Folding links stiffen a satellite's radar antenna, and each end of their tubes needs a pivot fitting: eight a year. The tube is 40 mm across with a 37 mm bore and ends 100 mm from the pivot's axis. The pivot takes a bonded bush 12 mm across and 19 mm long, with 19.2 mm of room along the pin at the tightest place. At a knee joint, 60 mm from the pivot toward the tube, a sprung latch pin of 10 mm with an 8° tapered nose must lock the fitting without play. Level with it, a 6 mm stop dowel lies parallel to the pivot, 23 mm from the link's centre line. A motor can pull the link with about 100 N. It works in vacuum.

I turn the blank from 6061-T6 bar at the tube's own 40 mm, then mill two flats that leave a tongue 19 mm thick. That suits the bush and leaves at least 0.2 mm free along the pin. The tongue keeps the bar's full 40 mm the other way, so its edge lies 20 mm from the centre line, exactly where the stop dowel touches.

A 36.6 mm spigot, 40 mm long, is bonded into the tube, with 0.2 mm all round for adhesive. Its 4,600 mm² of bond carry 100 N with ease. An 8 mm collar covers the tube's end. With a solid fitting in each end, an unpierced tube would keep its air, which in vacuum would push each fitting outward with about 110 N. The bond would bear that too, at 0.05 N/mm² with the motor's pull, but one small hole spares it a load that never lets go. So I ask the tubes' designer for a 2 mm vent hole through each tube's wall, 60 mm from one end and thus 20 mm clear of the spigot, drilled and deburred before the fittings are bonded in.

The latch hole is 9.4 mm, smaller than the 10 mm pin. The pin's tapered nose wedges in it and takes up the play. Every fitting gets this hole, though only one at each knee uses it, so that all eight are the same.

CAD program (CadQuery, mm):

```python
"""Link end."""

import cadquery as cq

TUBE_BOND = 0.4  # room for the adhesive, on diameter, in a drawn tube's bore, which strays by 0.2; glass beads in the adhesive centre the spigot
BUSH_D = 12
KNEE_LATCH = 60
LINK_HOLE = 9.4
LINK_D, LINK_WALL, LINK_TONGUE, LINK_END = 40, 1.5, 19, 100
SPIGOT_L = 40


def turned(*profile):
    """Revolves a half section of (radius, height) corners about Z."""
    return cq.Workplane("XZ").polyline(profile).close().revolve(360, (0, 0), (0, 1))


def tongue_blank(d, wall, reach, tip):
    spigot = d / 2 - wall - TUBE_BOND / 2
    return [(0, tip), (d / 2, tip), (d / 2, -reach), (spigot, -reach), (spigot, 1 - reach - SPIGOT_L), (spigot - 1, -reach - SPIGOT_L), (0, -reach - SPIGOT_L)]


def tongue_end(d, wall, reach, tongue, tip, hole):
    """A tube's end fitting about its pin, which lies along X: a tongue up to z = tip, a collar, and a spigot for the tube that ends at z = -reach."""
    collar = 8 - reach
    side = (tongue + d) / 2
    waste = (
        cq.Workplane("XY", origin=(0, 0, collar))
        .pushPoints([(-side, 0), (side, 0)])
        .rect(d, 2 * d)
        .extrude(tip - collar)
    )
    return (
        turned(*tongue_blank(d, wall, reach, tip))
        .cut(waste)
        .copyWorkplane(cq.Workplane("YZ", origin=(d, 0, 0)))
        .hole(hole, 2 * d)
    )


result = (
    tongue_end(LINK_D, LINK_WALL, LINK_END, LINK_TONGUE, 16, BUSH_D)
    .copyWorkplane(cq.Workplane("YZ", origin=(LINK_D, 0, -KNEE_LATCH)))
    .hole(LINK_HOLE, 2 * LINK_D)
)
```
